This joins a bed's side rails to the head posts and the footboard: four a bed, 80,000 a year. Datum is the inside corner, at the rail's mid-height. The rail takes M8 bolts 24 mm from the corner, at -42 and +20 mm. Bolts with 17.8 mm heads already stand in the end pieces, 22 mm from the corner: at -20 and +42 mm in the posts, -42 and +20 mm in the footboard.

At the head, the rail must drop on to the bolts; at the foot, the footboard drops on to the rail. Tightening follows. Leaning on the headboard pulls the upper post bolt with 1,220 N. At the foot, a plate is welded on 56 mm below the datum. You have 70 mm along the rail, 45 mm across the end piece and 58 mm upwards. We'd like few press tools.

One pressing can serve all four corners if it works either way up, so everything is symmetrical about mid-height. It is 112 mm tall, which meets the welded plate. The rail flange has four 9 mm holes, at ±20 and ±42 mm, of which each corner uses two.

The end flange has two keyholes at ±31 mm. Each has a 19 mm middle that passes the bolt head, and a 9 mm slot both up and down, ending on the shank 11 mm away. Posts use the upper ends, the footboard the lower.

The 1,220 N pull tries to unfold the angle, so it is 4 mm S235 with a 4 mm inside bend. I estimate yield at 1,450 N or more, to be tested. The rail flange is 35 mm wide; the end flange, at 36 mm, leaves 4.5 mm of steel between each keyhole and both the bend and the edge. A progressive die makes it.

CAD program (FreeCAD, mm):

```python
"""Corner bracket, lying on its rail flange: from the datum, x is the height, y runs along the rail and z across the end piece."""

import math

import FreeCAD as App
import Part
from FreeCAD import Vector

M = 8
HOLE = 9
TIP_R = 3
HEAVY, HEAVY_BEND = 4, 4  # sheet and inside bend radius, to take a lean on the headboard
CORNER_H, CORNER_RAIL = 112, 35
CORNER_END, KEY_AT = 36, 22
CORNER_HOLE, CORNER_ROWS = 24, (-42, -20, 20, 42)  # from the heel; from the middle
KEY_PITCH, KEY_D, KEY_DROP = 62, 19, 11


def round_tips(part, length, base, upright):
    """Rounds the free corners at both ends of a pressing's flanges."""
    tips = []
    for edge in part.Edges:
        c = edge.CenterOfMass
        at_end = abs(abs(c.x) - length / 2) < 1e-4
        if at_end and (abs(c.y - base) < 1e-4 or abs(c.z - upright) < 1e-4):
            tips.append(edge)
    return part.makeFillet(TIP_R, tips)


def angle(length, base, upright, sheet, radius):
    """An L with its heel on the x axis."""
    bend = sheet + radius
    x = -length / 2

    def line(a, b):
        return Part.LineSegment(Vector(x, *a), Vector(x, *b)).toShape()

    def bend_arc(a, r, b):
        mid = bend - r * math.sqrt(0.5)
        return Part.Arc(Vector(x, *a), Vector(x, mid, mid), Vector(x, *b)).toShape()

    profile = Part.Wire([
        line((base, 0), (base, sheet)),
        line((base, sheet), (bend, sheet)),
        bend_arc((bend, sheet), radius, (sheet, bend)),
        line((sheet, bend), (sheet, upright)),
        line((sheet, upright), (0, upright)),
        line((0, upright), (0, bend)),
        bend_arc((0, bend), bend, (bend, 0)),
        line((bend, 0), (base, 0)),
    ])
    part = Part.Face(profile).extrude(Vector(length, 0, 0))
    return round_tips(part, length, base, upright)


def slot(x, z, length, width, depth):
    """A slot along x, cut through the upright flange."""
    r = width / 2
    s = length / 2 - r
    a, b = Vector(x - s, 0, z - r), Vector(x + s, 0, z - r)
    c, d = Vector(x + s, 0, z + r), Vector(x - s, 0, z + r)
    outline = Part.Wire([
        Part.LineSegment(a, b).toShape(),
        Part.Arc(b, Vector(x + s + r, 0, z), c).toShape(),
        Part.LineSegment(c, d).toShape(),
        Part.Arc(d, Vector(x - s - r, 0, z), a).toShape(),
    ])
    return Part.Face(outline).extrude(Vector(0, depth, 0))


holes = [Part.makeCylinder(HOLE / 2, HEAVY, Vector(x, CORNER_HOLE, 0)) for x in CORNER_ROWS]

# double-ended keyholes: one pressing serves all four corners
key_points = [(-KEY_PITCH / 2, KEY_AT), (KEY_PITCH / 2, KEY_AT)]
key_heads = [
    Part.makeCylinder(KEY_D / 2, HEAVY, Vector(x, 0, z), Vector(0, 1, 0)) for x, z in key_points
]
key_slots = [slot(x, z, 2 * KEY_DROP + M, HOLE, HEAVY) for x, z in key_points]

bracket = angle(CORNER_H, CORNER_RAIL, CORNER_END, HEAVY, HEAVY_BEND)
for tool in holes + key_heads + key_slots:
    bracket = bracket.cut(tool)

result = bracket.removeSplitter()
Part.show(result)
```
